A battery is strapped on this plate, which closes the body of a small quadcopter. Datum: centre of the board stack, x to starboard, y to the nose; points are mirrored to port.

- It rests on 6 mm posts with M3 threads at (16.5, 66.5), (10, 32), (10, -38) and (12, -118).
- Two upright plates, 2.5 ± 0.2 mm thick with inner faces 20 mm apart, pass square-edged tabs 7 mm long up through it at y 62.
- The 900 g battery lies on a 2 mm rubber pad, which is glued to this plate, clears the screw heads and has the same strap and tie slots. It presses down with 40 N at full throttle. Its 15 mm straps must allow it to be shifted fore and aft between y 25 and -92.
- An XT60 plug, 15.5 × 8.1 mm, passes near the tail.
- Receiver wires are tied up near y -50.
- An action camera's mount covers y 27 to 70.
- Low mass is wanted. A propeller sweeps a radius of 89 mm round (118.5, 63) and needs 8 mm of air.

Make 3,000 a year.

The plate spans 70 mm between the front and middle posts and 80 mm behind them, under a 40 N battery. I choose 2 mm phenolic laminate for its low mass, routed from sheet.

It is 28 mm wide, and wider at the nose, middle and tail posts, to put material round those screws. Three pairs of strap slots, 4.4 mm wide and at least 18 mm long at mid-width, give the battery its fore-and-aft choice.

Two bowed tie slits cross the middle near y -50. The front one is the weak spot: I estimate 28 MPa there, against about 30 MPa that the laminate endures in repeated load, so it needs a test.

The plug window is 16 × 8.6 mm, 0.25 mm clear a side. Tab slots have relieved corners for the square tabs. A 14 × 24 mm window under the camera mount saves mass. The outline and the M3 holes have 0.3 mm chamfers.

The part in CadQuery (millimetres):

```python
"""Top plate."""

import math

import cadquery as cq

M3_CLEAR = 3.2
M2_CLEAR = 2.2
BAY_H = 20
TOP_T = 2
SIDE_T = 2.5
SHEET_TOLERANCE = 0.2  # on the thickness of the upright side plates
EDGE = 0.3  # chamfer round the outline of every laminate plate, and lead-in of its bolt holes, on both faces
RELIEF_R = 0.9  # in a slot's corners, which seat the square edges of a tab
NOSE_POST, FRONT_POST, REAR_POST, TAIL_POST = (16.5, 66.5), (10, 32), (10, -38), (12, -118)
NOSE_X, NOSE_Y = 20, 70
TOP_X, EAR_Y, NECK_Y = 14, 62.5, 56.5
BROW_X, BROW_SETBACK = 13, 1.5
SWELL_X, SWELL_L, SWELL_RUN = 15.3, 12, 3.5
TAIL_FORK = [(TOP_X, -97, 10), (16.5, -107, 10), (16.5, -123.5, 4.4), (10, -123.5, 3), (3, -114, 3)]
STRAP_SLOTS = [(20.5, 0), (-6.5, -27.5), (-64.5, -88)]  # from y to y, along their inner edges
STRAP_X, STRAP_W, STRAP_R, STRAP_SLANT = 4.6, 4.4, 1.2, (1.5, 3)
TIE_SLITS = [(-46, -1), (-54, 1)]  # y of the ends, bow of the middle
TIE_L, TIE_W = 8.6, 2.3
PLUG_WINDOW = (16, 8.6, 0.8, -106.5)  # for an XT60 plug's body, 15.5 x 8.1: width, length, corner radius, y
PLUG_HOLE_X = 10.6
MOUNT_WINDOW = (14, 24, 3, 47)  # under the action mount
CAGE_W = BAY_H  # between the side plates: micro FPV camera standard, 20 wide (19 with a washer a side), M2 side screws
TAB_Y = 62
TAB_L = 7
TAB_PLAY = 0.3


def pairs(*points):
    """Starboard points, each with its twin to port."""
    return [(side * x, y) for x, y in points for side in (1, -1)]


def both_sides(half):
    """A symmetric outline from its starboard corners."""
    return half + [(-x, y, r) for x, y, r in reversed(half) if x]


def rounded(corners):
    """The closed outline within corners (x, y, radius)."""
    points = [cq.Vector(x, y, 0) for x, y, _ in corners]
    outline = cq.Workplane("XY")
    for i, (_, _, r) in enumerate(corners):
        point = points[i]
        back = (points[i - 1] - point).normalized()
        ahead = (points[(i + 1) % len(points)] - point).normalized()
        half_angle = back.getAngle(ahead) / 2
        setback = r / math.tan(half_angle)
        start, end = point + back * setback, point + ahead * setback
        middle = point + (back + ahead).normalized() * (r / math.sin(half_angle) - r)
        outline = outline.lineTo(start.x, start.y) if i else outline.moveTo(start.x, start.y)
        outline = outline.threePointArc((middle.x, middle.y), (end.x, end.y))
    return outline.close()


def bent_slot(points, width):
    """Round-ended slots along a broken line."""
    return [
        cq.Workplane("XY")
        .center((a[0] + b[0]) / 2, (a[1] + b[1]) / 2)
        .slot2D(math.dist(a, b) + width, width, math.degrees(math.atan2(b[1] - a[1], b[0] - a[0])))
        .extrude(TOP_T)
        for a, b in zip(points, points[1:])
    ]


EAR = [(NOSE_X, NOSE_Y, 3), (NOSE_X, EAR_Y, 3)]
SWELL = [(x, REAR_POST[1] + dy, 5) for x, dy in
         ((TOP_X, SWELL_L / 2 + SWELL_RUN), (SWELL_X, SWELL_L / 2), (SWELL_X, -SWELL_L / 2), (TOP_X, -SWELL_L / 2 - SWELL_RUN))]
STRAP_OUTLINES = [[(side * (STRAP_X + dx), y, STRAP_R) for dx, y in
                   ((-STRAP_W / 2, front), (STRAP_W / 2, front - STRAP_SLANT[0]), (STRAP_W / 2, rear + STRAP_SLANT[1]), (-STRAP_W / 2, rear))]
                  for front, rear in STRAP_SLOTS for side in (1, -1)]
TIE_LINES = [[(-TIE_L / 2, y), (0, y + bow), (TIE_L / 2, y)] for y, bow in TIE_SLITS]


def tab_slots():
    """Seats for the side plates' tabs, with room outboard for a thick sheet. The reliefs leave their ends whole to take a knock."""
    width, length = SIDE_T + SHEET_TOLERANCE + TAB_PLAY, TAB_L + TAB_PLAY
    x, y = width / 2, length / 2
    slot = (
        cq.Workplane("XY")
        .moveTo(-x, y)
        .lineTo(x, y)
        .threePointArc((x + RELIEF_R, y - RELIEF_R), (x, y - 2 * RELIEF_R))
        .lineTo(x, -y + 2 * RELIEF_R)
        .threePointArc((x + RELIEF_R, -y + RELIEF_R), (x, -y))
        .lineTo(-x, -y)
        .threePointArc((-x - RELIEF_R, -y + RELIEF_R), (-x, -y + 2 * RELIEF_R))
        .lineTo(-x, y - 2 * RELIEF_R)
        .threePointArc((-x - RELIEF_R, y - RELIEF_R), (-x, y))
        .close()
        .extrude(TOP_T)
    )
    return [slot.translate((*point, 0)) for point in pairs(((CAGE_W + SIDE_T + SHEET_TOLERANCE) / 2, TAB_Y))]


def strap_slots():
    """Strap slots and cable tie slits, through top plate and pad alike."""
    slots = [rounded(corners).extrude(TOP_T) for corners in STRAP_OUTLINES]
    for line in TIE_LINES:
        first, second = bent_slot(line, TIE_W)
        slots.append(first.union(second))
    return slots


def bolt_holes(points, thickness):
    """M3 clearance holes with a lead-in at both mouths."""
    bore, mouth = M3_CLEAR / 2, M3_CLEAR / 2 + EDGE
    hole = (
        cq.Workplane("XZ")
        .polyline([(0, 0), (mouth, 0), (bore, EDGE), (bore, thickness - EDGE), (mouth, thickness), (0, thickness)])
        .close()
        .revolve(360, (0, 0, 0), (0, 1, 0))
    )
    return [hole.translate((*point, 0)) for point in points]


brow = [(BROW_X, NOSE_Y - BROW_SETBACK, 2), (BROW_X + BROW_SETBACK, NOSE_Y, 1.5)]
plate = (
    rounded(both_sides(brow + EAR + [(TOP_X, NECK_Y, 3)] + SWELL + TAIL_FORK))
    .extrude(TOP_T)
    .faces("<Z or >Z")
    .edges()
    .chamfer(EDGE)
)

windows = [
    cq.Workplane("XY")
    .box(width, length, TOP_T, centered=(True, True, False))
    .edges("|Z")
    .fillet(radius)
    .translate((0, y, 0))
    for width, length, radius, y in (MOUNT_WINDOW, PLUG_WINDOW)
]
posts = pairs(NOSE_POST, FRONT_POST, REAR_POST, TAIL_POST)
for opening in strap_slots() + tab_slots() + windows + bolt_holes(posts, TOP_T):
    plate = plate.cut(opening)

plug_holes = (
    cq.Workplane("XY")
    .pushPoints(pairs((PLUG_HOLE_X, PLUG_WINDOW[-1])))
    .circle(M2_CLEAR / 2)
    .extrude(TOP_T)
)

result = plate.cut(plug_holes)
```
